- Job: close the opening in a robot's deck under the steering pinion, so that nothing drops through it.
- Datum: the motor shaft's axis, at the deck's top face.
- Opening: a 50 mm round hole, and a 30 mm wide slot from it to the deck's rear edge, 40 mm behind the axis. The motor's spigot already fills the bottom 4 mm of the round hole.
- The shaft turns in the middle, 25 mm in diameter.
- Four M6 screws hold the motor from above, at 45 mm to each side and 18 mm ahead and behind.
- A bearing ring of 460 mm diameter stands on the deck, centred 255 mm ahead of the axis.
- The pinion's underside is 26 mm above the deck.
- No load; damp air and grease. 400 a year.

The cover only has to lie over a hole, so it is a flat laser-cut sheet of 1.5 mm stainless, which needs no paint in damp air.

The four motor screws are already there and go through it, so it needs no fixing of its own. That sets a plate of 106 × 48 mm with 6.6 mm holes.

The bearing ring's edge is 25 mm ahead of the axis. The plate stops at 24 and clears it by 1 mm. A crescent of the round hole about 1 mm wide stays open there, but the motor's spigot closes the hole below.

To the rear, a 50 mm wide tongue laps the slot by 10 mm on each side and ends flush with the deck's edge. The 28 mm hole leaves 1.5 mm round the turning shaft.

CAD program (build123d, mm):

```python
"""Slot cover."""

from build123d import *

CLEAR = {4: 4.5, 5: 5.5, 6: 6.6, 8: 9, 10: 11}  # ISO 273 clearance holes
STEER_Y = 395
SKIN = 1.5
DECK_Y = (152, 690)
MODULE = 3
GEAR_TEETH = 150
PINION_TEETH = 20
PINION_Y = STEER_Y + MODULE * (GEAR_TEETH + PINION_TEETH) / 2
STEER_FLANGE = (90, 36)


def corners_of(size):
    return [(a * size[0] / 2, b * size[1] / 2) for a, b in ((1, -1), (1, 1), (-1, 1), (-1, -1))]


with BuildPart() as part:
    with BuildSketch():
        RectangleRounded(STEER_FLANGE[0] + 16, STEER_FLANGE[1] + 12, 4)
        Rectangle(50, DECK_Y[1] - PINION_Y, align=(Align.CENTER, Align.MIN))
        Circle(14, mode=Mode.SUBTRACT)
        with Locations(corners_of(STEER_FLANGE)):
            Circle(CLEAR[6] / 2, mode=Mode.SUBTRACT)
    extrude(amount=SKIN)

result = part.part
```
